- Clamp cap for pairs of tubes in a camera cage. It serves at the cage's corners and where the camera's mounts grip the bars.
- Eight in each aircraft, 400 a year, all alike.
- Tubes: 15 mm in diameter, 26 mm apart. Datum: the plane through their axes.
- Opposite part: a block, a mount or a second one of these caps, with matching seats, 46 mm wide and at least 20 mm long. A single M4 screw passes midway between the tubes.
- The M4 screw has a head 7 mm across and 4 mm high. It should stand out by no more than 1 mm, since leads and fingers pass.
- It pulls with up to 1.5 kN.
- The tubes must hold against 50 N along their length, and must slide when the screw is loosened.

A single screw between the tubes makes this cap a short beam: pulled in the middle, held up at both ends. At 1.5 kN the middle sees 750 N × 13 mm, about 9.8 N m. The metal left there, 7.5 mm deep and 15.5 mm wide beside the screw hole, takes that at about 67 MPa, which is easy for 6061-T6. The 50 N along the tubes needs only 167 N of clamping at a friction of 0.15.

I mill the cap from plate, 46 × 20 mm and 10.7 mm deep, with its back 11 mm from the tubes' plane, and a third set-up makes the screw's hole. Its counterbore is 7.5 mm wide and 3.2 mm deep. The floor then lies just above the tops of the tubes, and the head stands out by 0.8 mm.

The outer corners are rounded to 8 mm, so that leads slide past. The face stops 0.3 mm short of the tubes' plane, which keeps a gap for the screw to close.

CAD program (FreeCAD, mm):

```python
"""Post cap."""

import FreeCAD as App
import Part
from FreeCAD import Vector

FRONT = Vector(0, -1, 0)
SIDES = (1, -1)
CLEAR = {2.5: 2.9, 3: 3.4, 4: 4.5, 5: 5.5, 6.35: 6.8}
SPLIT = 0.3  # each half of a tube clamp stops this far short of the tube's middle
THIN_D = 15
POST_PITCH = 26
CORNER_SIZE = (26, 46, 20)
POST_CAP_T = 11


def drill(shape, holes):
    return shape.cut([Part.makeCylinder(d / 2, depth, start, along) for start, along, d, depth in holes])


SEATS = [s * POST_PITCH / 2 for s in SIDES]
POST_CAP_SINK = 3.2
POST_CAP_HOLES = [
    (Vector(0, POST_CAP_T, CORNER_SIZE[2] / 2), FRONT, 7.5, POST_CAP_SINK),
    (Vector(0, POST_CAP_T, CORNER_SIZE[2] / 2), FRONT, CLEAR[4], POST_CAP_T),
]
width = CORNER_SIZE[1]
depth = POST_CAP_T
height = CORNER_SIZE[2]
corner = 8
seats = SEATS
seat_d = THIN_D
holes = POST_CAP_HOLES

half = Part.makeBox(width, depth - SPLIT, height, Vector(-width / 2, SPLIT, 0))
corners = [
    e for e in half.Edges
    if abs(e.CenterOfMass.y - depth) < 1e-6 and abs(abs(e.CenterOfMass.x) - width / 2) < 1e-6
]
half = half.makeFillet(corner, corners)
half = half.cut([Part.makeCylinder(seat_d / 2, height, Vector(x, 0, 0)) for x in seats])
half = drill(half, holes)

result = half.removeSplitter()
Part.show(result)
```
